- Drives the turbine of a 0.5 L bioreactor from above, at up to 1,400 rpm. Heights are from the lid's top face.
- Two bearings with 6 mm bore, 6 mm wide, start at 15 and 41 mm. DIN 471 circlips (6 x 0.7) hold their outer ends.
- PTFE lips for unhardened shafts run between 5 and 12 mm, rubber ones between 48 and 53 mm. Both seals are pushed over the shaft's ends and must not be cut.
- Coupling hub: 5.6 mm bore from 58 mm, M4 set screw at 63 mm. The shaft must end below 68 mm.
- Turbine: 27 g, 5.6 mm bore. Its M4 set screw is set anywhere from -100 to -80 mm. At its lowest, the turbine's centre is at -110 mm and its lower face at -110.75 mm; at its highest, its hub reaches -74 mm.
- A jammed turbine meets the motor's peak of 0.2 N m.
- Broth, and steam at 121 °C. Make 300 a year.

Flats for set screws have sharp edges, and each end must pass through a seal. So the ends are 5.57 mm thick and only the middle is 6 mm. The flats pass the lips without touching them, and 2 mm tapers spread the lips gently.

The lower flat is 24 mm long, for 20 mm of travel and the screw's own width. The upper one is 6 mm long. The shaft ends at 67.5 mm, and at -109 mm, inside the lowered turbine. Two grooves, 5.7 mm across, take the circlips.

Bending matters more than torque. With the turbine lowest it overhangs the lower bearing's middle by 128 mm. Taken as 6 mm throughout, the end's stiffness is 3 x 193,000 x 63.6 / (128² x 154) = 14.6 N/mm. With 34 g there, 7 of them the shaft's own share, it would whirl near 6,300 rpm in air. Torque gives only about 8 MPa at the flats, reckoned on a 5.1 mm round.

It is 316L for the broth, turned, then ground and polished for bearings and lips.

CAD program (FreeCAD, mm):

```python
"""Shaft."""

import FreeCAD as App
import Part
from FreeCAD import Vector

SHAFT_D, SHAFT_END, SHAFT_TOP, SHAFT_FLAT = 6, -109, 67.5, 0.5
HUB_BORE = 5.6  # the shaft's ends are thinner, so that their flats pass the seals' lips untouched
BEARING_W = 6
BEARING_Z = (15, 41)
CLIP_GROOVE = (20, BEARING_Z[1] + BEARING_W, BEARING_Z[1] + BEARING_W + 1.1)  # DIN 472
SHAFT_GROOVES = [(5.7, BEARING_Z[0] - 0.8, BEARING_Z[0]), (5.7, CLIP_GROOVE[1], CLIP_GROOVE[1] + 0.8)]  # DIN 471
END_D = HUB_BORE - 0.03
CHAMFER = 0.4
SHAFT = [(END_D - 2 * CHAMFER, SHAFT_END), (END_D, SHAFT_END + CHAMFER), (END_D, -72), (SHAFT_D, -70),
         (SHAFT_D, 55), (END_D, 57), (END_D, SHAFT_TOP - CHAMFER), (END_D - 2 * CHAMFER, SHAFT_TOP)]  # diameter and z
JAW_HUB_L = 10
COUPLING_Z = 68
TURBINE_Z = -98
TURBINE_SCREW_Z = 10
TURBINE_TRAVEL = [-12, 8]  # at its lowest it is covered by 0.25 L
SHAFT_FLATS = [(TURBINE_Z + TURBINE_SCREW_Z + sum(TURBINE_TRAVEL) / 2, TURBINE_TRAVEL[1] - TURBINE_TRAVEL[0] + 4),
               (COUPLING_Z - JAW_HUB_L / 2, 6)]  # middle and length

# Half the section, in the XZ plane
points = [Vector(0, 0, SHAFT_END)]
points += [Vector(d / 2, 0, z) for d, z in SHAFT]
points += [Vector(0, 0, SHAFT_TOP), Vector(0, 0, SHAFT_END)]
half = Part.Face(Part.makePolygon(points))
shaft = half.revolve(Vector(0, 0, 0), Vector(0, 0, 1), 360)

for d, z0, z1 in SHAFT_GROOVES:
    base = Vector(0, 0, z0)
    ring = Part.makeCylinder(SHAFT_D, z1 - z0, base).cut(Part.makeCylinder(d / 2, z1 - z0, base))
    shaft = shaft.cut(ring)

for z, length in SHAFT_FLATS:
    corner = Vector(HUB_BORE / 2 - SHAFT_FLAT, -SHAFT_D / 2, z - length / 2)
    shaft = shaft.cut(Part.makeBox(2 * SHAFT_FLAT, SHAFT_D, length, corner))

result = shaft
Part.show(result)
```
